The hot chamber of a 250 °C drying oven needs its left wall and floor. Measure x right from the wall's inner face, y back from the front plate, z up from the floor's inner face, in mm.

- Front plate at y 0, back plate at y 386. Right wall's outer face at x 514.8; roof's underside at z 492.
- The underside rests on rigid insulation. Four legs locate it at x 32 and 480, y 41 and 351, each with a 3.5 mm screw. They stand on the cold cabinet, 77 mm tall, folded from 18 × 1.5 mm strip.
- Parts fixed to the cold cabinet pass the wall at y 197: 8 mm fan shaft, z 322; 5 mm stems, z 62 and 429. Separate floating washers close the gaps.
- Heater ends, M12: y 92 and 302, z 14.
- Air inlet tube, 15 × 30: x 41, y 267.
- A removable air baffle is held by M4 screws from inside: y 21 and 370, z 80 and 420. It brings 150 N of shelf load.
- Water vapour, mild detergent.
- 1,000 a year.

Wall and floor carry every opening in the list, so I make them as one sheet with one bend. The L stays open on the other four sides, which leaves room to press in nuts and weld on fittings before the chamber is closed.

Vapour and detergent at 250 °C rule out paint, hence 0.8 mm stainless steel 304, laser-cut, folded and passivated after welding.

The floor keeps its height while the wall grows upward. At the upper stem that is 429 × 17×10⁻⁶ × 230 = 1.7 mm, so the shaft has a 12 mm hole and the stems 9 mm ones, 2 mm of play all round. The heater moves with the liner, so its M12 ends need only 12.5 mm. The inlet's opening is 15.4 × 30.4 mm, close enough to weld.

For the baffle's screws, 0.8 mm of sheet holds about one M4 thread. Four 5.4 mm holes therefore take hardened clinch nuts. Four 4 mm holes in the floor pass the screws into the legs. Between the legs the floor grows sideways by up to 448 × 17×10⁻⁶ × 230 = 1.8 mm, or 0.9 mm at each. The screws have 0.25 mm of play, and the thin legs twist for the rest.

The part in CadQuery (millimetres):

```python
"""Liner tub.

The origin is the cabinet's, on the bench under its front left corner.
The brief's zero lies at x 116, y 14, z 108; the axes point the same way.
"""

import cadquery as cq

S = 0.8
CLEAR = 4
M4_CLINCH = 5.4
SEAM = 0.4
FOOT_Y = (55, 365)
LEG_X = (148, 596)
MID_Z = 358
THROAT = 14
LINER_L, LINER_R, LINER_LOW, LINER_TOP, LINER_BACK = 116, 630, 108, 600, 400
BAFFLE_FRONT = 45
BAFFLE_BACK = 374
LEDGE_H = 10
AIR_Y, FAN_Z, PROBE_Z, LIMITER_Z = 211, 430, 537, 170
SHAFT_D = 8
STEM_D = 5
GROWTH = 4
HEATER_D = 8
HEATER_PITCH = 70
HEATER_Z = LINER_LOW + LEDGE_H + HEATER_D / 2
HEATER_Y = [AIR_Y + HEATER_PITCH * k for k in (-1.5, -0.5, 0.5, 1.5)]
INLET_X = 157
INLET_Y = 281
INLET_W = 15
INLET_H = 30


def about(middle, pitch, count=2):
    return [middle + pitch * (k - (count - 1) / 2) for k in range(count)]


LINER_SCREWS = [(x, y) for x in LEG_X for y in FOOT_Y]
BAFFLE_SCREWS = [(y, z) for y in (BAFFLE_FRONT - 10, BAFFLE_BACK + 10) for z in about(MID_Z, 340)]

left, low = LINER_L - S, LINER_LOW - S


def wall_holes(places, d):
    return cq.Workplane("YZ", origin=(left - S, 0, 0)).pushPoints(places).circle(d / 2).extrude(3 * S)


def duct_holes(heater):
    """The wall's holes for the fan shaft, the stems and the heater's ends, the last of the diameter given."""
    return (
        wall_holes([(AIR_Y, FAN_Z)], SHAFT_D + GROWTH)
        .union(wall_holes([(y, HEATER_Z) for y in HEATER_Y[::3]], heater))
        .union(wall_holes([(AIR_Y, PROBE_Z), (AIR_Y, LIMITER_Z)], STEM_D + GROWTH))
    )


tub = (
    cq.Workplane("XZ", origin=(0, LINER_BACK, 0))
    .moveTo(left, LINER_TOP)
    .lineTo(left, low + 2 * S)
    .tangentArcPoint((2 * S, -2 * S))
    .lineTo(LINER_R + S, low)
    .lineTo(LINER_R + S, LINER_LOW)
    .lineTo(LINER_L + S, LINER_LOW)
    .tangentArcPoint((-S, S))
    .lineTo(LINER_L, LINER_TOP)
    .close()
    .extrude(LINER_BACK - THROAT)
)

floor = cq.Workplane("XY", origin=(0, 0, low - S))
inlet_hole = floor.center(INLET_X, INLET_Y).rect(INLET_W + SEAM, INLET_H + SEAM).extrude(3 * S)
liner_holes = (
    cq.Workplane("XY", origin=(0, 0, low - S)).pushPoints(LINER_SCREWS).circle(CLEAR / 2).extrude(3 * S)
)

result = (
    tub.cut(duct_holes(12.5))
    .cut(inlet_hole)
    .cut(liner_holes)
    .cut(wall_holes(BAFFLE_SCREWS, M4_CLINCH))
)
```
